In a sputter coater's vacuum chamber, the ring that clamps the gold target is live at up to -3 kV and would itself sputter unless earthed metal stood 2 to 3 mm from its side and front. Design that shield for argon at 0.02 to 0.08 mbar and 100 machines a year; the user removes it with ordinary hand tools each time the gold is changed, a job of 10 minutes in all. It mounts on the flat underside of the earthed top plate, which has M3 threads at radius 48.7 mm (60, 180, 300°); from that face the clamping ring, 82 mm across with a 71 mm opening for the gold, reaches 19 mm down, the insulator above it is 84 mm across, and the glass around them has a bore of at least 107.2 mm.

The gap to the live ring fixes most sizes. An 87 mm bore stands (87 - 82) / 2 = 2.5 mm outside the ring. The 3.4 mm screw holes let the shield shift by 0.2 mm, which alone leaves that gap between 2.3 and 2.7 mm. The front lip begins 21.5 mm below the plate, 2.5 mm from the ring's face. Its 68 mm opening reaches 1.5 mm further in than the ring, so the ring's front is covered, at the price of hiding the outer 1.5 mm of the open gold. The shield is 23.5 mm high to give the front gap 0.5 mm for tolerances either way. At 23 mm the gap would be 2 mm, the least allowed, and a ring that sits 0.1 mm low would leave 1.9 mm.

The bore runs straight from the lip to the plate, so with three screws out the shield draws off over the ring.

The wall is 2 mm thick. At 91 mm outside, it leaves 0.45 mm beside the 5.5 mm screw heads. The 104 mm rim, 2 mm thick, clears the narrowest glass by 1.6 mm and earths the shield through bare metal.

I turn it from aluminium 6061-T6 tube, which saves cutting out a solid middle, and then drill the rim.

CAD program (OpenSCAD, mm):

```openscad
// Shield.

$fn = 192;

CLEAR_M3 = 3.4;
STEP_TIP = 104;
SHIELD_D = 91;
SHIELD_BORE = 87;
SHIELD_H = 23.5;             // front gap 2.5, midway between 2 and 3
SHIELD_RIM = [STEP_TIP, 2];  // diameter, thickness
SHIELD_LIP = [68, 2];        // diameter, thickness
SHIELD_BOLTS = 48.7;         // radius of the bolt circle
CHAMFER = 0.6;
eps = 0.01;

module profile() {
    polygon([
        [SHIELD_BORE / 2, 0],
        [SHIELD_RIM[0] / 2, 0],
        [SHIELD_RIM[0] / 2, CHAMFER - SHIELD_RIM[1]],
        [SHIELD_RIM[0] / 2 - CHAMFER, -SHIELD_RIM[1]],
        [SHIELD_D / 2, -SHIELD_RIM[1]],
        [SHIELD_D / 2, CHAMFER - SHIELD_H],
        [SHIELD_D / 2 - CHAMFER, -SHIELD_H],
        [SHIELD_LIP[0] / 2 + CHAMFER, -SHIELD_H],
        [SHIELD_LIP[0] / 2, CHAMFER - SHIELD_H],
        [SHIELD_LIP[0] / 2, SHIELD_LIP[1] - SHIELD_H],
        [SHIELD_BORE / 2, SHIELD_LIP[1] - SHIELD_H]
    ]);
}

module shield() {
    difference() {
        rotate_extrude() profile();
        for (a = [60, 180, 300])
            rotate([0, 0, a])
                translate([SHIELD_BOLTS, 0, -SHIELD_RIM[1] - eps])
                    cylinder(d = CLEAR_M3, h = SHIELD_RIM[1] + 2 * eps);
    }
}

shield();
```
